Eight spring contacts meet a robot's pads through this housing; 300 a year, indoors. Heights are from the tool holder's lower face, depths rearward from the housing's front. Contacts lie at x ±3 and ±9 mm, heights 48.8 and 54.8 mm. Each has a 2.8 mm plunger, a 3.6 mm barrel with a 3.7 mm barb, ending at depth 6.4 mm, and a 4.3 mm flange seated at 7.5 mm. Their tails end at 9.8 mm. They arrive soldered to the leads of an M8 connector, whose hexagon, 10 mm across flats and 1.5 mm thick, centres at height 22 mm, its rear face at depth 9.9 mm. A cover closes the back with an M5 screw at height 41.5 mm, into a 6 × 6 mm insert. Steel sleeves, 4.5 mm, pass through at x ±16.5, height 36, and ±12.5, height 16.5. Parking arms: stay within 18 mm of centre from height 21 to 30. Expect a 100 N knock at the top.

The loom arrives finished, so everything must go in from behind, and one set-up can mill nearly all of it. I use ABS: it insulates and takes a barbed contact pressed in cold.

The front wall is 7.5 mm thick at the contacts. Each seat steps from 3.6 to 3.4 to 3.0 mm, leaving a front wall 1.5 mm thick round the plunger, and the flange stops on the inner face. Tail room and a 1.7 mm recess for the cover bring the housing to 11.6 mm.

The leads run past the screw's boss into a well whose floor is 1.5 mm thick. A seat 10.2 mm wide holds the connector's hexagon until the cover is on. The cover's recess tapers to 14 mm at its lower end, which keeps about 2 mm of wall beside the lower sleeves.

Outside, it is 44 mm wide with a 32.4 mm waist for the arms, and 36 mm at the top. The sleeves' 4.6 mm holes locate it, so a sideways knock doesn't depend on friction.

The model, in CadQuery:

```python
"""Contact housing, lying on its front: y is the height from the tool holder's lower face, z the depth rearward from the front."""

import cadquery as cq

EDGE = 0.3  # broken edges
LEAD_IN = 0.5  # radius of the outline's shoulders and top corners
REAM_RUN_OUT = 0.6
BLOCK_HALF, BLOCK_TOP_HALF = 22, 18
BLOCK_TOP, BLOCK_SHOULDER, BLOCK_CHIN = 61, 52.5, 35
WAIST_HALF, WAIST_R = 16.2, 2.5
WAIST_TOP = 31.5
WAIST_BOTTOM = 19.2
FOOT_HALF, FOOT_TOP, FOOT_R = 21.5, 16.8, 1.5
FOOT_BOTTOM = 11.8
HOUSING_T = 11.6
CAVITY_HALF, CAVITY_TOP, CAVITY_BOTTOM, CAVITY_R = 12.5, 58.5, 14, 3.2
CAVITY_HEEL_HALF, CAVITY_HEEL = 7, 28.5  # narrower between the lower sleeves
CONTACT_WALL, WELL_WALL, WELL_TOP = 7.5, 1.5, 45
WELL_HALF, WELL_BOTTOM, WELL_R = 3.5, 18.5, 1.5  # the wires' way under the connector
LID_SPIGOT_H = 1.7
LID_SEAT = HOUSING_T - LID_SPIGOT_H
LID_SCREW_Z = 41.5
INSERT_D = 6
INSERT_HOLE_DEPTH = 7
BOSS_HALF, BOSS_R = 5.5, 5
SPACER_HOLE = 4.6
FIX_UPPER_X, FIX_UPPER_Z = 16.5, 36
FIX_LOWER_X, FIX_LOWER_Z = 12.5, 16.5  # inboard here to miss the M6 threads in the tool holder
FIXINGS = [(side * x, z) for x, z in ((FIX_UPPER_X, FIX_UPPER_Z), (FIX_LOWER_X, FIX_LOWER_Z)) for side in (1, -1)]
CONTACT_PITCH, CONTACT_Z = 6, 51.8
CONTACTS = [((column - 1.5) * CONTACT_PITCH, CONTACT_Z + (0.5 - row) * CONTACT_PITCH) for row in range(2) for column in range(4)]
PLUNGER_HOLE = 3
PLUNGER_WALL = 1.5
BARREL_D = 3.6
BARREL_DRILL = 3.4
SOCKET_SEAT_HALF, SOCKET_SEAT_BOTTOM, SOCKET_SEAT_R, SOCKET_SEAT_DEPTH = 5.1, 16, 2.2, 1.6


def both_sides(half):
    """A closed outline from its right half."""
    return [*half, *((-x, y) for x, y in reversed(half)), half[0]]


def rounded(corners):
    """A symmetric outline from the corners (x, y, radius) of its right half."""
    outline = cq.Sketch().polygon(both_sides([(x, y) for x, y, _ in corners]))
    for x, y, radius in corners:
        for side in (1, -1):
            corner = cq.selectors.NearestToPointSelector((side * x, y, 0))
            outline = outline.reset().vertices(corner).fillet(radius)
    return outline.reset()


BLOCK_BASE = [(FOOT_HALF, FOOT_BOTTOM, FOOT_R), (FOOT_HALF, FOOT_TOP, FOOT_R), (WAIST_HALF, WAIST_BOTTOM, WAIST_R),
              (WAIST_HALF, WAIST_TOP, WAIST_R), (BLOCK_HALF, BLOCK_CHIN, EDGE)]
BLOCK_OUTLINE = [*BLOCK_BASE, (BLOCK_HALF, BLOCK_SHOULDER, LEAD_IN), (BLOCK_TOP_HALF, BLOCK_TOP, LEAD_IN)]
CAVITY_OUTLINE = [(CAVITY_HEEL_HALF, CAVITY_BOTTOM, CAVITY_R), (CAVITY_HALF, CAVITY_HEEL, CAVITY_R), (CAVITY_HALF, CAVITY_TOP, CAVITY_R)]
TAIL_ROOM_OUTLINE = [(BOSS_HALF, LID_SCREW_Z + BOSS_HALF, BOSS_R), (BOSS_HALF, LID_SCREW_Z - BOSS_HALF, CAVITY_R),
                     (CAVITY_HALF, LID_SCREW_Z - BOSS_HALF, CAVITY_R), (CAVITY_HALF, CAVITY_TOP, CAVITY_R)]
WELL_OUTLINE = [(WELL_HALF, WELL_BOTTOM, CAVITY_R), (WELL_HALF, CAVITY_HEEL, WELL_R), (CAVITY_HALF, CAVITY_HEEL, CAVITY_R),
                (CAVITY_HALF, WELL_TOP, CAVITY_R), (BOSS_HALF, WELL_TOP, CAVITY_R), (BOSS_HALF, LID_SCREW_Z - BOSS_HALF, BOSS_R)]
SOCKET_SEAT_OUTLINE = [(SOCKET_SEAT_HALF, z, SOCKET_SEAT_R) for z in (SOCKET_SEAT_BOTTOM, CAVITY_HEEL + CAVITY_R)]

housing = cq.Workplane("XY").placeSketch(rounded(BLOCK_OUTLINE)).extrude(HOUSING_T)

# Recess for the cover, room for the contacts' tails, well for the wires, seat for the connector
for outline, floor in ((CAVITY_OUTLINE, LID_SEAT), (TAIL_ROOM_OUTLINE, CONTACT_WALL), (WELL_OUTLINE, WELL_WALL),
                       (SOCKET_SEAT_OUTLINE, LID_SEAT - SOCKET_SEAT_DEPTH)):
    housing = housing.cut(cq.Workplane("XY", origin=(0, 0, floor)).placeSketch(rounded(outline)).extrude(HOUSING_T))

# Contacts' seats, the insert's hole, the sleeves' holes
housing = (
    housing.copyWorkplane(cq.Workplane("XY", origin=(0, 0, CONTACT_WALL)))
    .pushPoints(CONTACTS)
    .cskHole(BARREL_D, BARREL_D + EDGE, 90, CONTACT_WALL - PLUNGER_WALL - REAM_RUN_OUT)
    .pushPoints(CONTACTS)
    .hole(BARREL_DRILL, CONTACT_WALL - PLUNGER_WALL)
    .pushPoints(CONTACTS)
    .hole(PLUNGER_HOLE, CONTACT_WALL)
)
housing = (
    housing.copyWorkplane(cq.Workplane("XY", origin=(0, 0, LID_SEAT)))
    .pushPoints([(0, LID_SCREW_Z)])
    .hole(INSERT_D, INSERT_HOLE_DEPTH)
)
housing = (
    housing.copyWorkplane(cq.Workplane("back"))
    .pushPoints(FIXINGS)
    .cskHole(SPACER_HOLE, SPACER_HOLE + 2 * EDGE, 90, HOUSING_T)
)

result = housing
```
